On top of a laboratory machine's white plastic cover, a lead screw 8 mm in diameter rises through a 19 mm hole and has to be hidden and kept dry. The cover is ABS, 3 mm thick, and its outside is painted white. Taking its outer face as zero, the screw's end comes up to 39.5 mm and goes down 120 mm from there; it does not turn. The part is in plain view, is wiped with wet cloths and carries no load beyond a knock from a hand. It can be up to 55 mm tall. We need 150 a year.

This is a closed cap over a moving screw, needed in a quantity that does not pay for a mould. I turn it from white ABS rod, which bonds well to the ABS cover and needs no paint.

The cap stands 43 mm tall with a 2 mm roof, so 1.5 mm remains above the screw at its highest. The 16 mm bore leaves 4 mm around the screw, and the wall is 1.5 mm at 19 mm outside.

A spigot 18.8 mm across and 3 mm long drops into the cover's hole and ends flush inside. Above it a 24 mm collar rests on the cover, hides the edge of the hole and gives the adhesive a flat ring; its top slopes so that water runs off. The adhesive has to grip the ABS and not the paint, so the cover is masked before painting, or scraped bare, in a 23 mm circle around the hole, which the collar hides. The top edge is rounded 2 mm. It is turned from one end, then reversed and bored.

CAD program (build123d, mm):

```python
"""Middle post."""

from build123d import *

SKIN = 3
POST_WAY = 19
MIDDLE_POST_H = 43
POST_BORE = 16


def half_section(*points):
    """The section of a round piece, from (radius, z) corners."""
    with BuildSketch(Plane.XZ) as section:
        Polygon(*points, align=None)
    return section.sketch


height = MIDDLE_POST_H

r = POST_WAY / 2
with BuildPart() as cap:
    revolve(half_section((POST_BORE / 2, -SKIN), (r - 0.1, -SKIN), (r - 0.1, 0), (12, 0), (12, 2), (r, 3), (r, height), (0, height), (0, height - 2), (POST_BORE / 2, height - 2)), Axis.Z)
    fillet(cap.edges().group_by(Axis.Z)[-1], 2)

result = cap.part
```
